- Nine of these serve on each mining machine, 270 a year. Eight work in pairs, each pair holding one end of a hydraulic cylinder; the ninth is a lifting eye with less load, set with its flat side against the edge of a plate.
- Pin: 40 mm, hardened, slid in by hand.
- Cylinder eye: 80 mm across, 50 mm wide, between the two pieces of a pair with 1 mm to each side. It must turn clear of the flat steel face behind, with room for packed dirt.
- Worst pull or push on one piece: 63 kN within 5° of square to that face (100 mm bore at 16 MPa, shared by two), or 40 kN leaning up to 27° in the piece's own plane.
- Surroundings: wet rock dust, paint, no lubrication.

Since one shape must suit nine places, it is symmetrical and has no hand: a flat lug, laser cut from 19.05 mm S355 plate and welded along its foot. Only the lifting eye is welded on by its flat side.

The pin's centre stands 80 mm from the foot. The cylinder's eye has a 40 mm radius, so 40 mm stays free for dirt and for the weld. The finished hole is 40.2 mm, which lets the pin slide in by hand. Laser cutting alone doesn't hold that 0.2 mm through 19 mm of plate, welding shifts the two holes of a pair, and 0.1 mm of paint all round would fill it. So the hole is cut at 38 mm, each welded pair is bored in line to 40.2 mm, and the bores are masked for painting.

Round the hole the radius is 44 mm. The weakest section is then 2 × 23.9 × 19.05 = 911 mm², and 63 kN gives 69 MPa. The pin presses with 63,000 / (40 × 19.05) = 83 MPa.

The sides run as tangents to a foot 100 mm long, because the leaning load bends it there: 40 kN × sin 27° × 80 mm / 31,750 mm³ = 46 MPa, plus 19 MPa of direct load.

CAD program (OpenSCAD, mm):

```openscad
// Eye lug.

$fn = 192;

T19 = 19.05;
LUG = 0.2;
CLEVIS = 40;
EYE_LUG = 80;
eps = 0.01;

// A lug: a round end at centre with tangents to the first and the last of points, which run anticlockwise.
module eye(centre, r, points) {
    hull() {
        translate(centre) circle(r);
        polygon(concat([centre], points));
    }
}

// A plain lug for a cylinder's eye; its foot is at x = 0.
module eye_lug() {
    difference() {
        linear_extrude(T19)
            eye([EYE_LUG, 0], 44, [[0, 50], [0, -50]]);
        translate([EYE_LUG, 0, -eps])
            cylinder(d = CLEVIS + LUG, h = T19 + 2 * eps);
    }
}

eye_lug();
```
